On one side of a carriage the track rollers must be pressed against their guide shaft, to take out the play. This axle carries such a roller and sets its position: about 0.04 mm of press, after taking up some 0.3 mm of tolerance either way.

From the carriage face that the roller hangs from: a 2 mm spacer with a 5.2 mm hole, then the roller's inner ring, 6 mm bore, 10 mm outside, 11 mm wide. The other way, the carriage has a reamed 5 mm hole through 5.5 mm of metal, then a 13 mm counterbore, 7.5 mm deep, for an M5 lock nut 6.2 to 6.8 mm high. Nothing may stand above the counterbore's mouth.

With the carriage on its rail only that upper side can be reached. The axle must be set and held from there while the nut is tightened. Load is 210 N along the axle, 10 mm off centre. 1,000 a year.

Turning the axle must shift the roller, so journal and shank have different centres. The offset is 0.4 mm, which covers the 0.3 mm of tolerance and the press. The 5.98 mm journal still encloses the 4.98 mm shank by 0.1 mm at its closest side, so one clean shoulder results.

The journal is 10.5 mm long, less than the 11 mm ring. The round head, 9 mm across and 2 mm thick, therefore clamps the inner ring alone.

The shank is 25.5 mm long. It passes the nut by 0.2 to 0.8 mm and ends 0.5 mm below the counterbore's mouth. A 2.5 mm hexagon socket in that end lets a key turn the axle and hold it inside a box spanner. The M5 thread takes the last 8.3 mm, and a plain length stays in the reamed hole.

Where the shank enters the carriage, 2.1 N m gives about 170 MPa. It is quenched and tempered 42CrMo4, turned on two centres, with the socket broached, then zinc plated.

The part in build123d (millimetres):

```python
"""Eccentric axle. One piece, set from above: a key in its socket turns it, and holds it while the lock nut clamps roller, spacer and carriage.
Its origin lies on the shank's axis, in the head's clamping face, 13 mm below the carriage face that the roller hangs from; z points up, to the nut."""

from build123d import *

LEAD_IN = 0.5
ROLLER_BORE = 6
AXLE_HEAD = 2
AXLE_PLAY = 0.02
AXLE_L = 25.5
AXLE_D = ROLLER_BORE - AXLE_PLAY
ECCENTRIC = 0.4
ECCENTRIC_HEAD_D = 9
ECCENTRIC_JOURNAL = 10.5
SHANK_SEAT = 5  # H7
SHANK_D = SHANK_SEAT - AXLE_PLAY  # its M5 6g thread runs out in it
ADJUST_AF, ADJUST_DEPTH, ADJUST_PILOT = 2.5, 3, 4  # hexagon socket in the eccentric axle's upper end
UP = (Align.CENTER, Align.CENTER, Align.MIN)
DOWN = (Align.CENTER, Align.CENTER, Align.MAX)


def blind(d, depth):
    """A flat-bottomed hole at the current locations."""
    Cylinder(d / 2, depth, align=DOWN, mode=Mode.SUBTRACT)


with BuildPart() as axle:
    Cylinder(SHANK_D / 2, AXLE_L, align=UP)
    chamfer(axle.edges().sort_by(Axis.Z)[-1], LEAD_IN)
    with Locations((ECCENTRIC, 0)):
        Cylinder(AXLE_D / 2, ECCENTRIC_JOURNAL, align=UP)
        Cylinder(ECCENTRIC_HEAD_D / 2, AXLE_HEAD, align=DOWN)
    with Locations((0, 0, AXLE_L)):
        blind(ADJUST_AF, ADJUST_PILOT)
    with BuildSketch(Plane.XY.offset(AXLE_L)):
        RegularPolygon(ADJUST_AF / 2, 6, major_radius=False)
    extrude(amount=-ADJUST_DEPTH, mode=Mode.SUBTRACT)

result = axle.part
```
